A power plug must hold on its header against 60 N and let go when a release lever is lifted. Measured from the plug's cable end and its mating face, this part turns on a 2 mm coiled pin (up to 2.28 mm where it is free) at 43.5 mm along and 13.7 up, between ears 6.4 mm apart. The plug's end face is at 41 mm. The header's catch is a ledge 1.5 mm deep, facing away from the plug, with its underside about 3.3 mm up. A spring 4 mm thick and 4.6 mm long in place, seated 0.6 mm deep in the end face, pushes outward from the plug, 18.4 mm up. The lever, 9.4 mm wide, runs out above the plug, with its underside 22.2 mm up where it passes this part, and lifts a 45 degree ramp, whose foot rests 43.4 mm along and 24 mm up, by 2.7 mm there. A loop at the lever's end then draws the plug off with up to 90 N, and the lifted lever bears upward on this part. The room ends 34 mm up, parts reach 105 °C, and 100,000 are made a year.

The lever works above the pivot and the catch sits below it, so a rocker reverses the motion: when the head is drawn in, the hook swings out. It is moulded in PA6-GF30 V0, with one slide for the pin hole and the hook's raked face.

The leg is 6 x 2.4 mm. A pull of 60 N acts about 2 mm beside its middle, which makes 25 MPa of bending and tension. The hook is 1.5 mm deep and 4 mm wide. Its face is raked 10 degrees so that a pull draws it in, and a 30 degree lead-in lets it ride over the catch by itself.

The head widens to 16 mm round a window through which the lever passes. The bar above the window slides down the rising ramp to its foot, on its outer edge only, as the rest is relieved. That turns the latch about 11 degrees and moves the hook 2 mm, 0.5 mm clear.

The loop's pull sets the size of the head. The 90 N act 42.1 mm from the lever's pivot and the ramp's foot lies at 37.4 mm, so the bar takes 101 N. Over its span of 10 mm, a bar 1.75 mm deep on average would bear 69 MPa if its ends were held firmly and 103 MPa if they were not, while this nylon keeps only about 65 MPa at 105 °C. The head's top therefore lies at 30.5 mm, which makes the bar 3.75 mm deep on average and brings it down to 15 to 22 MPa. The side strips are loaded 1.2 mm beside their middle. In a head 13.5 mm wide they would be 1.75 mm wide and bear 48 MPa even before the bar's ends bend them. In this one they are 3 mm wide and bear 28 MPa, to which the bar's ends add at most 23, so 51 MPa in all. As the latch turns, its top rises to 30.7 mm, below the room's end at 34 mm.

A cup locates the spring, and its rim stops the head against the plug. The 2.4 mm bore runs freely on the pin.

The model, in CadQuery:

```python
"""Latch."""

from math import radians, tan
import cadquery as cq

slack = 0.3
plug_l = 41
pin_run = 2.4
latch_x, latch_z, latch_t, latch_w, latch_tip, knuckle_r = 43.5, 13.7, 2.4, 6, 0.5, 2.2
head_w, head_z, head_top, gate_z, bar_z, bar_relief = 16, 16.5, 30.5, 21.5, 26.5, 0.5  # bar and side strips take 101 N from the lever
hook, hook_z, hook_rake = 1.5, 3.3, 10
spring_d = 4
spring_z = 18.4
spring_l = 4.6
spring_seat = 0.6
cup_d = 6
cup_h = 0.8
spring_x = plug_l - spring_seat
lever_w = 9.4


def plate(width, z0, z1):
    """Makes a plate of the latch's thickness between two heights."""
    return cq.Workplane("XY", origin=(latch_x, 0, z0)).box(latch_t, width, z1 - z0, centered=(False, True, False))


latch = (
    plate(latch_w, latch_tip, head_top).edges("|X").fillet(1)
    .union(plate(head_w, head_z, head_top).edges("|X").fillet(1.5))
    .cut(plate(lever_w + 2 * slack, gate_z, bar_z))
)

# The bar is relieved, so that only its outer edge rides on the lever
relief = (
    cq.Workplane("XZ")
    .polyline([(latch_x, bar_z), (latch_x + latch_t, bar_z), (latch_x, bar_z + bar_relief)])
    .close()
    .extrude(lever_w / 2 + slack, both=True)
)
latch = latch.cut(relief)

# Hub, and a hook with a lead-in of 30 degrees; its face is raked, so that a pull draws it in
hub = cq.Workplane("XZ").center(latch_x, latch_z).circle(knuckle_r).extrude(latch_w / 2, both=True)
catch = (
    cq.Workplane("XZ")
    .polyline([
        (latch_x, hook_z),
        (latch_x - hook, hook_z + hook * tan(radians(hook_rake))),
        (latch_x - hook, latch_tip + hook / tan(radians(30))),
        (latch_x, latch_tip),
    ])
    .close()
    .extrude(latch_w / 2 - 1, both=True)
)
pin = cq.Workplane("XZ").center(latch_x, latch_z).circle(pin_run / 2).extrude(latch_w, both=True)
latch = latch.union(hub).union(catch).cut(pin)

# Cup for the spring; its rim stops the head if that is pressed
cup_plane = cq.Workplane("YZ", origin=(latch_x - cup_h, 0, spring_z))
cup = cup_plane.circle(cup_d / 2).extrude(cup_h)
bore = cup_plane.circle(spring_d / 2 + 0.2).extrude(spring_x + spring_l + cup_h - latch_x)

result = latch.union(cup).cut(bore)
```
